- This is the roof of a servo's gear room, and the servo hangs in the car by it. x is from the case's middle, z from the servo's underside.
- It sits on a 40.4 x 20 housing at z 26.6, inside which 0.8 mm lips stand up. Four 1.7 mm screws come from below at x ±18, y ±7.8, to z 31.4.
- Car: ears rest at z 27; four 4.4 mm holes at 49 x 10.
- Output bearing 10 x 3 at x 10, from z 34.05: 108 N. A 6 mm shaft passes up; the arm turns above z 38.4.
- Gear pins, 2 mm, end at z 35.85 (x -1, 95 N) and z 35.3 (x -10, 35 N).
- Gears to clear: 17.4 mm at x 10 to z 30.8; at x -1, 14.8 mm to z 33.4 and 5.4 mm to z 33.5; at x -10, 10.4 mm to z 30.8 and 4.4 mm to z 33.9.
- A 2.5 mm stop pin circles x 10 at radius 5.8, z 30.8 to 33.1. Stop it 94 degrees either side of +x, against 162 N.
- Yearly need: 100,000.

Everything here opens downward, so one core can form the gear room, bearing seat and pin holes. That suits injection moulding in PA6-GF30, with the mould parting under the ears.

The ears are 2.4 mm thick, each with a triangular rib to the end wall, and their holes open outward through 2.2 mm slots.

The bearing presses up against a ledge around an 8 mm hole, on twelve crush ribs. A boss rising to z 37.9 gives it a wall. The pin holes are blind and 2.01 mm wide, so the roof slips over both pins; 95 N on 2 x 2 mm, between the chamfers, is 24 MPa. The longer pin needs a small cap above the roof to keep 0.5 mm of cover.

Two 1.4 mm blocks catch the stop pin. Each runs into the side wall and has a buttress behind it. The screws cut 4.8 mm deep, point included, into 1.35 mm pilot holes.

The part in build123d (millimetres):

```python
"""Top case."""

from build123d import *

CASE_L, CASE_W, CORNER_R = 40.4, 20, 0.6
DRAFT = 0.5  # degrees; the case narrows a little toward the roof
WALL = 1.1
SEAM_Z = 26.6
SCREW_X, SCREW_Y = 18, 7.8
SCREW_PILOT_D = 1.35
POST_R = 2
SCREW_PILOT_Z = {-SCREW_X: 32, SCREW_X: 33.2}  # at each end
LEAD_IN, ROOT_R = 0.3, 0.4  # chamfer at each mouth, radius in inside corners
TAB_Z, TAB_T, TAB_SPAN, TAB_W, TAB_R = 27, 2.4, 55.3, 17.8, 0.3
MOUNT_PITCH_X, MOUNT_PITCH_Y, MOUNT_D, MOUNT_SLOT = 49, 10, 4.4, 2.2  # standard servo mount
RIB_T, RIB_END_X, RIB_TOP_Z = 1.2, 23.8, 31.1
SHOULDER_Z, ROOF_Z, ROOF_W = 35.5, 36.1, 17.6
GROOVE_X, GROOVE_W = -2.7, 1.3  # between the two raised plates of the roof
SHOULDER = [(-CASE_L / 2, 32.6), (GROOVE_X, SHOULDER_Z), (17.3, SHOULDER_Z), (CASE_L / 2, 33.2)]
MOTOR_PLATE = [(-17.4, 32.9), (-14.6, ROOF_Z), (GROOVE_X, ROOF_Z)]
OUTPUT_PLATE = [(GROOVE_X + GROOVE_W, ROOF_Z), (18.1, ROOF_Z), (CASE_L / 2, 33.1)]
SHOULDER_INSIDE = [(-CASE_L / 2, 31.5), (GROOVE_X, SHOULDER_Z - WALL), (17.3, SHOULDER_Z - WALL), (CASE_L / 2, 31.7)]
MOTOR_PLATE_INSIDE = [(-17, 31.7), (-14.1, ROOF_Z - WALL), (GROOVE_X - WALL, ROOF_Z - WALL)]
PIN_CAP_X, PIN_CAP_D, PIN_CAP_Z = -1.4, 3.6, 36.5
BOSS_D, BOSS_TOP_D, BOSS_Z, BOSS_HOLE_D = 14.6, 12.2, 37.9, 8
BOSS_BLEND_R, BOSS_EDGE_R = 1.2, 0.5
CEILING_Z, CENTRE_CEILING_Z = 34.05, 33.6  # where the bearing and the end pin's boss begin, and the centre pin's
STOP_SWING, STOP_Z, STOP_T, STOP_INNER_R = 188, 31.25, 1.4, 5.2
STOP_RIB_X, STOP_RIB_Y, STOP_RIB_L = 4.2, 6.5, 3.4
PIN_BOSS_D = 4.4
STAGES = [(0.3, 10, 50), (0.3, 11, 49), (0.3, 12, 48), (0.4, 13, 42)]  # module, pinion, wheel; from the motor on
SPANS = [m * (pinion + wheel) / 2 for m, pinion, wheel in STAGES]
OUTPUT_X = 10
CENTRE_X = OUTPUT_X - SPANS[3]
END_X = CENTRE_X - SPANS[2]
PIN_SLIP_D = 2.01
CENTRE_PIN_Z, CENTRE_PIN_L, END_PIN_Z, END_PIN_L, PIN_END_PLAY = 21.85, 14, 26.3, 9, 0.15
PINS = [(CENTRE_X, CENTRE_PIN_Z, CENTRE_PIN_L), (END_X, END_PIN_Z, END_PIN_L)]
EDGE = 0.15
STOP_PIN_D = 2.5
BEARING_D = 10
BEARING_W = 3
SEAT_PRESS, SEAT_RIBS, SEAT_RIB_W, SEAT_RIB_H = 0.09, 12, 0.8, 0.15  # crush ribs in the bearing's seat; the press is on the diameter
BEARING_SEAT_D = BEARING_D - SEAT_PRESS
SCREWS = [(sx * SCREW_X, sy * SCREW_Y) for sx in (-1, 1) for sy in (-1, 1)]
ON_BASE = (Align.CENTER, Align.CENTER, Align.MIN)


def level(z):
    return Plane.XY.offset(z)


def section(points):
    """A closed outline in the xz plane."""
    with BuildSketch(Plane.XZ) as sketch:
        with BuildLine():
            Polyline(*points, close=True)
        make_face()
    return sketch.sketch


def under(line):
    """The side view of all that lies between the top seam and a roof line."""
    return section([(line[0][0], SEAM_Z), *line, (line[-1][0], SEAM_Z)])


def rims(part, z, *diameters):
    """The round edges of these diameters at height z."""
    return [e for e in part.edges().filter_by(GeomType.CIRCLE) if abs(e.arc_center.Z - z) < 0.001 and any(abs(2 * e.radius - d) < 0.015 for d in diameters)]


def mouth(d, z, up=1):
    """The section of a 90 degree countersink of diameter d in the face at z."""
    return section([(0, z), (d / 2, z), (0, z - up * d / 2)])


def ribbed_seat(d, depth):
    """The room for a ring that is pressed in from above z = 0; ribs of diameter d take up the moulding's scatter."""
    with BuildPart() as seat:
        with BuildSketch():
            Circle(d / 2 + SEAT_RIB_H)
            with PolarLocations(d / 2, SEAT_RIBS):
                Rectangle(4 * SEAT_RIB_H, SEAT_RIB_W, mode=Mode.SUBTRACT)
            Circle(d / 2)
        extrude(amount=-depth)
        revolve(mouth(d + 2 * LEAD_IN, 0), Axis.Z)
        with Locations((0, 0, -depth)):
            Box(2 * d, 2 * d, depth, align=ON_BASE, mode=Mode.INTERSECT)
    return seat.part


inner_l, inner_w = CASE_L - 2 * WALL, CASE_W - 2 * WALL
with BuildPart() as skin:
    # sloping shoulders and the two raised plates of the gear roof, trimmed to the drafted outline
    extrude(under(SHOULDER), amount=CASE_W / 2, both=True)
    extrude(under(MOTOR_PLATE), amount=ROOF_W / 2, both=True)
    extrude(under(OUTPUT_PLATE), amount=ROOF_W / 2, both=True)
    with BuildSketch(level(SEAM_Z)):
        RectangleRounded(CASE_L, CASE_W, CORNER_R)
    extrude(amount=BOSS_Z - SEAM_Z, taper=DRAFT, mode=Mode.INTERSECT)
with BuildPart() as gear_room:
    extrude(under(SHOULDER_INSIDE), amount=CASE_W / 2, both=True)
    extrude(under(MOTOR_PLATE_INSIDE), amount=ROOF_W / 2 - WALL, both=True)
    with BuildSketch(level(SEAM_Z)):
        Rectangle(inner_l, inner_w)
        with Locations(*SCREWS):
            Circle(POST_R, mode=Mode.SUBTRACT)
    extrude(amount=BOSS_Z - SEAM_Z, taper=DRAFT, mode=Mode.INTERSECT)
    fillet([e for e in gear_room.edges().filter_by(GeomType.LINE) if e.center().Z > TAB_Z + TAB_T + WALL and abs(e.center().Y) > ROOF_W / 2 - WALL / 2], ROOT_R)
bearing_seat = Pos(OUTPUT_X, 0, CEILING_Z) * Rot(180, 0, 0) * ribbed_seat(BEARING_SEAT_D, BEARING_W)
with BuildPart() as case:
    add(skin.part)
    # mounting tabs with open holes, and a rib on each
    with BuildSketch(level(TAB_Z)):
        RectangleRounded(TAB_SPAN, TAB_W, TAB_R)
        with GridLocations(MOUNT_PITCH_X, MOUNT_PITCH_Y, 2, 2):
            Circle(MOUNT_D / 2, mode=Mode.SUBTRACT)
        with GridLocations(TAB_SPAN, MOUNT_PITCH_Y, 2, 2):
            Rectangle(TAB_SPAN - MOUNT_PITCH_X, MOUNT_SLOT, mode=Mode.SUBTRACT)
    extrude(amount=TAB_T)
    for end in (-1, 1):
        root_x = end * (CASE_L / 2 - 0.2)
        extrude(section([(root_x, TAB_Z + TAB_T), (end * RIB_END_X, TAB_Z + TAB_T), (root_x, RIB_TOP_Z)]), amount=RIB_T / 2, both=True)
    # boss over the output bearing, cap over the centre pin
    with Locations((OUTPUT_X, 0, ROOF_Z)):
        Cone(BOSS_D / 2, BOSS_TOP_D / 2, BOSS_Z - ROOF_Z, align=ON_BASE)
    with BuildSketch(level(SHOULDER_Z)):
        with Locations((PIN_CAP_X, 0)):
            Circle(PIN_CAP_D / 2)
        with Locations((GROOVE_X, 0)):
            Rectangle(PIN_CAP_D, PIN_CAP_D, align=(Align.MAX, Align.CENTER), mode=Mode.SUBTRACT)
    extrude(amount=PIN_CAP_Z - SHOULDER_Z)
    fillet(rims(case, BOSS_Z, BOSS_TOP_D), BOSS_EDGE_R)
    fillet(rims(case, ROOF_Z, BOSS_D), BOSS_BLEND_R)
    add(gear_room.part, mode=Mode.SUBTRACT)
    # bosses for the bearing and both pins
    with BuildSketch(level(CEILING_Z)):
        with Locations((OUTPUT_X, 0)):
            Circle(BOSS_TOP_D / 2)
        with Locations((END_X, 0)):
            Circle(PIN_BOSS_D / 2)
    extrude(amount=SHOULDER_Z - CEILING_Z)
    with Locations((CENTRE_X, 0, CENTRE_CEILING_Z)):
        Cylinder(PIN_BOSS_D / 2, SHOULDER_Z - CENTRE_CEILING_Z, align=ON_BASE)
    # two blocks that the stop pin meets, each with a buttress
    with BuildSketch(level(STOP_Z)):
        for side in (-1, 1):
            with Locations(Location((OUTPUT_X, 0), side * STOP_SWING / 2)):
                with Locations((STOP_INNER_R, side * (STOP_PIN_D + STOP_T) / 2)):
                    Rectangle(CASE_W / 2 - STOP_INNER_R - 0.2, STOP_T, align=(Align.MIN, Align.CENTER))
            with Locations((STOP_RIB_X, side * STOP_RIB_Y)):
                Rectangle(STOP_RIB_L, STOP_T, align=(Align.MIN, Align.CENTER))
    extrude(amount=SHOULDER_Z - STOP_Z - 0.5, taper=-DRAFT)
    # bearing seat, pin holes and screw pilots
    add(bearing_seat, mode=Mode.SUBTRACT)
    with Locations((OUTPUT_X, 0, CEILING_Z)):
        Cylinder(BOSS_HOLE_D / 2, BOSS_Z - CEILING_Z, align=ON_BASE, mode=Mode.SUBTRACT)
    for x, z, length in PINS:
        with Locations((x, 0, CENTRE_CEILING_Z)):
            Cylinder(PIN_SLIP_D / 2, z + length + PIN_END_PLAY - CENTRE_CEILING_Z, align=ON_BASE, mode=Mode.SUBTRACT)
    for x, y in SCREWS:
        with Locations((x, y, SEAM_Z)):
            Cylinder(SCREW_PILOT_D / 2, SCREW_PILOT_Z[x] - SEAM_Z, align=ON_BASE, mode=Mode.SUBTRACT)
    chamfer(rims(case, CEILING_Z, PIN_SLIP_D) + rims(case, CENTRE_CEILING_Z, PIN_SLIP_D), EDGE)
    chamfer(rims(case, SEAM_Z, SCREW_PILOT_D), LEAD_IN)

result = case.part
```
